In a servo's gear train this wheel takes the drive from a 12-tooth pinion of module 0.3, 20° and shift +0.4 at 9.0 mm centres, reduces it 4 : 1 and passes 0.09 N m at stall to a steel pinion pressed into it. That pinion's knurled spigot is 3.98 mm over its crests, and its teeth begin 5.6 mm above the underside of this wheel's teeth. Measured from the same underside, a fixed post fills the middle: 7.0 mm across up to 1.4 mm, then 4.5 mm across up to 3.1 mm. From 1.85 mm up, another pinion, 5.5 mm across, turns at 9.0 mm centres. The wheel runs greased at up to 1,600 rpm; 30,000 a year.

The teeth must run low, round a post, while the joint with the pinion sits above that post. The wheel therefore becomes a hat: a toothed brim, a thin crown and a web on top.

The brim has 48 teeth with shift -0.4 and a face of 1.4 mm, enough for a tooth force of 90 / 7.2 = 12.5 N, and it stops below the neighbouring pinion. The crown is 9.8 mm outside and 8.0 mm inside, so it clears the post by 0.5 mm and that pinion by over 1 mm.

The web is 1.3 mm thick, with a 3.9 mm reamed bore for the knurl to bite into. 7075 keeps the large rim light and is strong enough for the press joint. It is turned, hollowed and hobbed, then hard anodised so that the flanks resist wear. The reamed bore is plugged for the anodising, since a coat there would close it by about 0.025 mm and hinder the knurl's bite.

The model, in CadQuery:

```python
"""Wheel B."""

import math
import cadquery as cq


class Gear:
    def __init__(self, module, teeth, shift, z, face, thin):
        self.module, self.teeth, self.shift = module, teeth, shift
        self.z, self.face, self.thin = z, face, thin


PRESSURE_ANGLE = 20
COAT = 0.025
WHEEL_B = Gear(0.3, 48, -0.4, 24.5, 1.4, 0.025 + COAT)
PINION_B = Gear(0.3, 15, 0.45, 30.1, 2.85, 0.01)
SPIGOT_B = 3.9
HAT_D, HAT_BORE, HAT_WEB = 9.8, 8.0, 1.3  # wheel B's crown, which covers the post
LEAD_IN = 0.3


def tip_d(gear):
    return gear.module * (gear.teeth + 2 + 2 * gear.shift)


def root_d(gear):
    return tip_d(gear) - 4.5 * gear.module


def tooth_gaps(gear):
    """What the hob takes away round a spur gear's involute teeth; one tooth points along +x."""
    pressure, pitch_r = math.radians(PRESSURE_ANGLE), gear.module * gear.teeth / 2
    base_r, root_r, tip_r = pitch_r * math.cos(pressure), root_d(gear) / 2, tip_d(gear) / 2 + 0.01
    thick = gear.module * (math.pi / 2 + 2 * gear.shift * math.tan(pressure)) - gear.thin

    def flank(r, side, tooth=0):
        roll = math.acos(min(base_r / r, 1))
        half = thick / (2 * pitch_r) + math.tan(pressure) - pressure - math.tan(roll) + roll
        angle = 2 * math.pi * tooth / gear.teeth + side * half
        return r * math.cos(angle), r * math.sin(angle)

    start = max(base_r, root_r)
    middle = start + 0.45 * (tip_r - start)
    gaps = cq.Workplane("XY").circle(tip_r + gear.module).moveTo(*flank(root_r, -1))
    for k in range(gear.teeth):
        if start > root_r:
            gaps = gaps.lineTo(*flank(start, -1, k))
        gaps = (
            gaps.threePointArc(flank(middle, -1, k), flank(tip_r, -1, k))
            .lineTo(*flank(tip_r, 1, k))
            .threePointArc(flank(middle, 1, k), flank(start, 1, k))
        )
        if start > root_r:
            gaps = gaps.lineTo(*flank(root_r, 1, k))
        gaps = gaps.lineTo(*flank(root_r, -1, k + 1))
    return gaps.close().extrude(gear.face)


def turned(profile):
    """A blank turned about z from its half section of (radius, z) corners."""
    return cq.Workplane("XZ").polyline(profile).close().revolve(360, (0, 0, 0), (0, 1, 0))


def hat_profile():
    bore, tip, high = SPIGOT_B / 2, tip_d(WHEEL_B) / 2, PINION_B.z - WHEEL_B.z
    return [(HAT_BORE / 2, 0), (tip, 0), (tip, WHEEL_B.face), (HAT_D / 2, WHEEL_B.face), (HAT_D / 2, high - LEAD_IN), (HAT_D / 2 - LEAD_IN, high),
            (bore + LEAD_IN, high), (bore, high - LEAD_IN), (bore, high - HAT_WEB), (HAT_BORE / 2, high - HAT_WEB)]


result = turned(hat_profile()).cut(tooth_gaps(WHEEL_B))
```
